- Job: frames and retains the camera window on a vehicle's nose, and seats two small driving cameras.
- Datum: a point on the nose plate's outer face, on the centreline; u sideways, v up the plate, in mm.
- The plate's opening is about 352 × 116, from v −48 to 68. Below v −14 it steps in to 279 wide and narrows to 251 at its foot, clear of the cameras. A 3 mm polycarbonate pane covers it and overlaps the opening by 9 all round, glued to the aluminium plate with a polyurethane bead.
- At about v 85 the hull turns back by 80 degrees into a ledge.
- Fixing holes for M5: in the plate at (±124, −68); in the ledge 16 behind the crease, at u −152, 0 and 152.
- Cameras at (±180, −52): M20 thread, flange 38 across, front 12 high. They should hardly stand proud.
- Sun, rain, brush, stones.
- 25 a year.

A frame that wraps over a crease, traps a pane and seats two cameras would need a costly mould, and 25 a year won't repay one. Printed in PA12 powder it comes out in one piece, with no supports to remove.

The body is 15 mm thick and 420 mm wide. Behind its opening runs a recess 5.2 mm deep for the 3 mm pane and a 2 mm bead under it. The frame covers the pane's edge by 5 mm, with 1 mm of play round it.

A tighter recess would fail both ways. At 3.2 mm deep it would leave the bead only 0.2 mm, while 40 K of warming shifts the pane's ends 0.3 mm against the plate; a 2 mm bead shears by just 15%. And printed PA12 holds about ±0.3%, or ±1.1 mm over the pane's 371 mm. Play of 0.3 mm a side, 0.6 mm in all, could keep the pane out; 1 mm a side gives 2 mm. The pane's designer is asked to set it 2 mm off the plate.

A 5 mm lip follows the ledge back for 27 mm, so three screws pull down and two pull in, and the top edge can't be peeled off by a branch. The two front screws have their heads sunk 3 mm.

Each lower corner is notched 8 mm deep round its camera. The camera seats on the remaining 7 mm and stands only 4 mm proud. The notch's walls are 23 mm from its axis, which clears the 19 mm flange radius.

The model, in OpenSCAD:

```openscad
// Bezel. In the frame of the nose plate's face.

$fn = 96;

SKIN = 2.28;
NOSE_BAND_Z = 876;  // the seam under the deck's band at the nose
NOSE_Y = -1112;
NOSE_LEAN = 0.42;  // set back for each mm down
BROW_Y = -1153;  // front edge of the ledge over the window
BROW_Z = 850;

// the window's frame
BEZEL_Z = 772;  // its datum's height on the vehicle
BEZEL_T = 15;  // thickness
BEZEL_TOP = 188;  // half widths at top and foot
BEZEL_FOOT = 210;
BEZEL_LOW = -82;  // lower edge along the nose plate
BEZEL_LIP = 27;  // the lip's length
WINDOW = [[128, -52], [142, -18], [180, -18], [172, 72]];
PANE_T = 3;
EYELET = [180, -52];
BEZEL_SCREWS = [[-124, -68], [124, -68]];
LIP_SCREWS = [-152, 0, 152];
EYELET_NOTCH = 23;
EYELET_DEEP = 8;
BEAD_T = 2;  // the glue between plate and pane
PANE_PLAY = 1;  // the recess's play round the pane
LIP_T = 5;
eps = 0.01;

// A whole outline from its half.
function across(half) = concat(half, [for (i = [len(half) - 1 : -1 : 0]) [-half[i][0], half[i][1]]]);

// The lip follows the ledge; these are [y, z] in the frame of the nose plate.
tilt = atan2(NOSE_BAND_Z - BROW_Z, NOSE_Y - BROW_Y) - atan(NOSE_LEAN);
along = [sin(tilt), -cos(tilt)];
up = [cos(tilt), sin(tilt)];
brow = [(BROW_Z - BEZEL_Z) * norm([1, NOSE_LEAN]), -SKIN / 2] + up * SKIN / 2;
corner = brow - along * (brow[1] / along[1]);
front = corner + up * LIP_T + along * ((BEZEL_T - up[1] * LIP_T) / along[1]);
back = brow + along * BEZEL_LIP;

half = [
    [BEZEL_FOOT - 22, BEZEL_LOW],
    [BEZEL_FOOT, BEZEL_LOW + 18],
    [BEZEL_FOOT - 2, -20],
    [BEZEL_TOP, 86],
    [BEZEL_TOP - 14, 100]
];
section = [
    [BEZEL_LOW, 0],
    [BEZEL_LOW, BEZEL_T - 5],
    [BEZEL_LOW + 5, BEZEL_T],
    front,
    back + up * LIP_T,
    back,
    corner
];

module both() {
    children();
    mirror([1, 0, 0]) children();
}

module window(grow) {
    r = 4;
    offset(r = -r) offset(delta = r)  // inner corners
        offset(r = r) offset(delta = -r)  // outer corners
            offset(delta = grow) polygon(across(WINDOW));
}

module blank() {
    intersection() {
        rotate([90, 0, 90])
            linear_extrude(2 * BEZEL_FOOT + 2, center = true) polygon(section);
        linear_extrude(4 * BEZEL_LIP, center = true) polygon(across(half));
    }
}

module screw_hole() {
    translate([0, 0, -eps]) cylinder(r = 2.75, h = BEZEL_T + 2 * eps);
    translate([0, 0, BEZEL_T - 3]) cylinder(r = 5.5, h = 3 + eps);
}

module eyelet_notch() {
    translate([EYELET[0] + EYELET_NOTCH, EYELET[1] - EYELET_NOTCH, BEZEL_T - EYELET_DEEP])
        linear_extrude(EYELET_DEEP + eps)
            offset(r = 8) square(4 * EYELET_NOTCH - 16, center = true);
}

difference() {
    blank();

    translate([0, 0, -eps]) linear_extrude(BEZEL_T + 2 * eps) window(0);
    // the pane reaches 5 past the opening
    translate([0, 0, -eps]) linear_extrude(BEAD_T + PANE_T + 0.2 + eps) window(5 + PANE_PLAY);

    for (p = BEZEL_SCREWS) translate(p) screw_hole();

    // each lower corner is notched round its camera
    both() {
        eyelet_notch();
        translate(EYELET) cylinder(d = 20.5, h = 2 * BEZEL_T, center = true);
    }

    hole = brow + along * 16;
    for (x = LIP_SCREWS)
        translate([x, hole[0], hole[1]]) rotate([tilt - 90, 0, 0])
            cylinder(d = 5.5, h = 2 * (LIP_T + 1), center = true);
}
```
